A welded stand lifts a robot above an injection press, and this is its bottom plate, bolted to the platen by four M20 threads at ±230 mm lengthwise and ±75 mm crosswise from its middle. From that middle, a 12 mm upright web, 506 mm long, is welded along the lengthwise centre line, with 12 mm ribs 94 mm deep on both its sides at -135 and +115 mm; 164 mm higher, a top plate covers everything from -180 to +160 mm. An emergency stop brings 2.4 kN m lengthwise and 0.9 kN m crosswise, and 300 are needed each year.

The bolts at ±230 mm lie outside the top plate, so a spanner reaches them from above. That lets the base be a plain flat plate.

It measures 530 × 220 mm, which leaves 35 mm from each bolt's axis to both edges. The 22 mm holes suit M20 with 2 mm of play for alignment.

The worst bolt pulls 2.4 kN m / (2 × 0.46 m) + 0.9 kN m / (2 × 0.15 m) = 5.6 kN, and the web's face is 69 mm away. Over a strip about 100 mm wide, 18 mm of steel bends to 5600 × 69 / (100 × 18² / 6) = 72 MPa, which S235 takes.

The blank is plasma cut from 20 mm plate. Once the stand is welded, 2 mm is faced off so that it lies flat on the platen, and then the holes are drilled. It is painted with the stand.

The model, in CadQuery:

```python
"""Riser base."""

import cadquery as cq

FOOT_W = 220
RISER_BASE_L = 530
RISER_T = 18
RISER_BASE_HOLES = (460, 150)  # to suit the platen

result = (
    cq.Workplane("XY")
    .box(RISER_BASE_L, FOOT_W, RISER_T, centered=(True, True, False))
    .edges("|Z")
    .fillet(5)
    .faces(">Z")
    .workplane(origin=(0, 0, RISER_T))
    .rarray(*RISER_BASE_HOLES, 2, 2)
    .hole(22)
)
```
